We need the wall that closes one side of a drone's electronics bay against rain and drifting powder. It stands upright between two horizontal plates, each 2 mm thick and 62 mm apart. Measure from the wall's middle.

Both plates have slots of 20.3 × 1.8 mm, centred 35 mm to each side. At the ends, 2 mm foam strips stand on neighbouring blocks. On the wall's inner face the uncompressed foam begins at −59.2 and +58.8 mm; the strips lean 14° and 51° from square. The wall should squeeze each by 0.7 mm, measured square to the foam.

A satellite receiver's lead of 2.5 mm passes through at 42 mm toward the −59.2 end and 4 mm above mid-height, in a rubber grommet that seats in a 7 mm hole in 1.5 mm sheet. The plates carry the structural loads. Quantity: 150 a year.

With no structural load, this is a closing panel, and 1.5 mm sheet suits both the slots and the grommet. I use 5052-H32, which stands up well to damp, laser-cut flat and anodised.

Squeezing the slanted foam by 0.7 mm takes 0.7 / cos 14° = 0.7 mm of length at one end and 0.7 / cos 51° = 1.1 mm at the other. The panel is therefore 119.8 mm long, and its inner edges press deepest. The ends stay square-cut.

Two tabs at the top and two at the bottom, 20 mm wide, reach through the plates and end flush with their outer faces. They locate the wall without a screw, and the plates trap it when they are closed. The only other feature is the 7 mm grommet hole.

The model, in FreeCAD:

```python
"""Mast wall."""

import FreeCAD as App
import Part
from FreeCAD import Vector
from math import atan, cos, degrees, radians, sin

ROTOR_R = 950
ROOT_R = 227
HEADINGS = (0, 65, 115, 180, 245, 295)  # the front and rear arms stand 25 degrees off the flight line
PLATE_T = 2
BODY_GAP = 62
WALL_T, WALL_SET = 1.5, 2
SEAL_T = 2
SEAL_PRESS = 0.7
TAB_W = 20
SIDE_TABS = (-35, 35)
ROOT_W = 60
Y = Vector(0, 1, 0)
Z = Vector(0, 0, 1)


def polar(r, angle):
    return r * cos(radians(angle)), r * sin(radians(angle))


def block(x0, x1, y0, y1, z0, z1):
    return Part.makeBox(x1 - x0, y1 - y0, z1 - z0, Vector(x0, y0, z0))


def root_point(k, y):
    rotor = Vector(*polar(ROTOR_R, 60 * k), 0)
    return rotor + App.Rotation(Z, HEADINGS[k]).multVec(Vector(ROOT_R - ROTOR_R, y, 0))


BODY_QUARTER = [root_point(k, y) for k, y in ((0, ROOT_W / 2), (1, -ROOT_W / 2))]
SIDE_L = (BODY_QUARTER[1] - BODY_QUARTER[0]).Length
SIDE_LEAN = degrees(atan((BODY_QUARTER[0].x - BODY_QUARTER[1].x) / (BODY_QUARTER[1].y - BODY_QUARTER[0].y)))
WALL_SHORT = [(SEAL_T - SEAL_PRESS + (WALL_SET + WALL_T) * sin(radians(lean))) / cos(radians(lean)) for lean in (SIDE_LEAN, HEADINGS[1] - SIDE_LEAN)]


def wall_tabs(xs):
    return [block(x - TAB_W / 2, x + TAB_W / 2, 0, WALL_T, -BODY_GAP / 2 - PLATE_T, BODY_GAP / 2 + PLATE_T) for x in xs]


def make_side_wall():
    half = (SIDE_L - sum(WALL_SHORT)) / 2
    wall = block(-half, half, 0, WALL_T, -BODY_GAP / 2, BODY_GAP / 2)
    return wall.multiFuse(wall_tabs(SIDE_TABS)).removeSplitter()


MAST_LEAD, MAST_LEAD_HOLE = (-42, 4), 7  # where the mast's lead goes through its wall

wall = make_side_wall()
wall = wall.cut(Part.makeCylinder(MAST_LEAD_HOLE / 2, WALL_T, Vector(MAST_LEAD[0], 0, MAST_LEAD[1]), Y))

result = wall
Part.show(result)
```
